- Keeps a way open through an incubator's foamed rear wall, so that the 70 °C safety cut-out on the chamber wall can be replaced from behind.
- Datum: inner face of the steel back panel, on the axis of the passage.
- The back panel, at 0, has a 25 mm hole. The chamber wall lies at 38 mm.
- The cut-out sits on an M4 stud, 6 mm off the axis, over a 12 mm washer. Its body reaches 11.7 mm from the axis on the other side.
- Two mains wires run out to the rear through a rubber bung, made for a 25 mm bore.
- Foam, poured round the part up to a steel sheet at 27 mm with a 28.2 mm hole, must not enter.
- The heater on the chamber wall leaves a clear circle of 32 mm.
- The wall is near 56 °C at full heat, and 70 °C in a fault.
- No load but the bung's grip. 2,000 a year.

The passage only has to hold back foam, so a length of PVC tube will do, sawn to 38 mm. It is 28 mm outside with a 1.5 mm wall. At 2,000 a year a moulded part would gain nothing.

The bore of 25 mm suits the bung. It is also close to the least that works: the stud's washer reaches 6 + 6 = 12 mm from the axis, which leaves 0.5 mm. The cut-out's body has 0.8 mm.

The tube runs the full distance from panel to chamber wall. Its rear end seats round a 25 mm hole in the panel, so there is no step to catch the cut-out as it is drawn out.

PVC insulates the mains wires and carries little heat out of the chamber, where a steel tube would form a bridge. At 70 °C it is close to softening. The foam stops at 27 mm, so the last 11 mm, which is the hottest, has no support from it. I accept that, since this end bears almost no load: the bung grips the cooler rear end, where the foam supports the tube all round.

The part in build123d (millimetres):

```python
"""Well."""

from build123d import *

T = 1
LINER_T = 1
LINER_BACK = 40
WELL = (28, 1.5, LINER_BACK - LINER_T - T)
AXES = {"x": (1, 0, 0), "y": (0, 1, 0), "z": (0, 0, 1)}
CUT = Mode.SUBTRACT


def across(axis, at):
    return {"x": Plane.YZ.offset(at), "y": Plane.XZ.offset(-at), "z": Plane.XY.offset(at)}[axis]


def prism(axis, span, sketch, mode=Mode.ADD):
    with BuildPart() as body:
        with BuildSketch(across(axis, span[0])):
            add(sketch)
        extrude(amount=span[1] - span[0], dir=AXES[axis])
    add(body.part, mode=mode)


def shape(kind, places, *sizes, **words):
    """A sketch of one figure at several places."""
    with BuildSketch() as sketch:
        with Locations(*places):
            kind(*sizes, **words)
    return sketch.sketch


def rod(axis, span, d, places=((0, 0),), mode=Mode.ADD):
    prism(axis, span, shape(Circle, places, d / 2), mode)


def drill(axis, span, d, places=((0, 0),)):
    rod(axis, span, d, places, CUT)


def tube(d, wall, length):
    with BuildPart() as part:
        rod("z", (0, length), d)
        drill("z", (0, length), d - 2 * wall)
    return part.part


result = tube(*WELL)
```
